We need the uprights that carry a small shelf over a battery on a laboratory stand. Two are used per stand, four a year.

Take the base board's top as zero. The shelf's underside is at 254 mm. Both boards are 36 mm thick and end flush at the rear. At each end of each upright they hold two 8 mm beech dowels that stand out 20 mm, on a line 14 mm in from the rear edge, 16 mm either side of the upright's centre. The battery's back face stands 31.5 mm in from that edge, so keep clear of it.

The shelf reaches forward from the uprights. Somebody will lean on it: allow 100 N on its front edge, 154 mm ahead of the dowel line, shared by two uprights. Indoor use; it should look tidy beside painted boards.

The lean gives 100 x 0.154 = 15.4 N m, or 7.7 N m for each post. Planed pine batten, sawn to 254 mm, drilled and painted, is enough, and four a year justify nothing more elaborate.

I use a 28 x 60 mm section. The 28 mm fits between the rear edge and the battery with 3.5 mm to spare, and centres on the dowel line. Bending across it gives 7,700 / (60 x 28² / 6) = 1 MPa, so the wood is hardly loaded.

The joint matters more. The post tips on its edge, 14 mm from the dowels, so they pull with 7.7 / 0.014 = 550 N, or 275 N each. Over 20 mm of glued length that is about 0.55 MPa in the glue. The 60 mm width leaves 10 mm of wood outside each hole. Holes are 8.1 mm wide and 21 mm deep, which leaves the glue some room below the dowel.

The model, in FreeCAD:

```python
"""Post."""

import math
import FreeCAD as App
import Part
from FreeCAD import Vector

Z = Vector(0, 0, 1)
SIDES = (-1, 1)
BOARD_T = 36  # base and shelf of the stand
TOP_Z = 326
POST_T, POST_W, POST_H = 28, 60, TOP_Z - 2 * BOARD_T
PEG_D = 8
PEG_Y = 16
PEG_HOLE = 21


def hole(at, along, d, depth):
    """A hole from at. It ends in a drill's 118 degree point."""
    bore = Part.makeCylinder(d / 2, depth, at, along)
    tip = Part.makeCone(d / 2, 0, d / 2 / math.tan(math.radians(59)), at + along * depth, along)
    return bore.fuse(tip)


post = Part.makeBox(POST_T, POST_W, POST_H, Vector(-POST_T / 2, -POST_W / 2, 0))
for s in SIDES:
    post = post.cut(hole(Vector(0, s * PEG_Y, 0), Z, PEG_D + 0.1, PEG_HOLE))
    post = post.cut(hole(Vector(0, s * PEG_Y, POST_H), -Z, PEG_D + 0.1, PEG_HOLE))

result = post.removeSplitter()
Part.show(result)
```
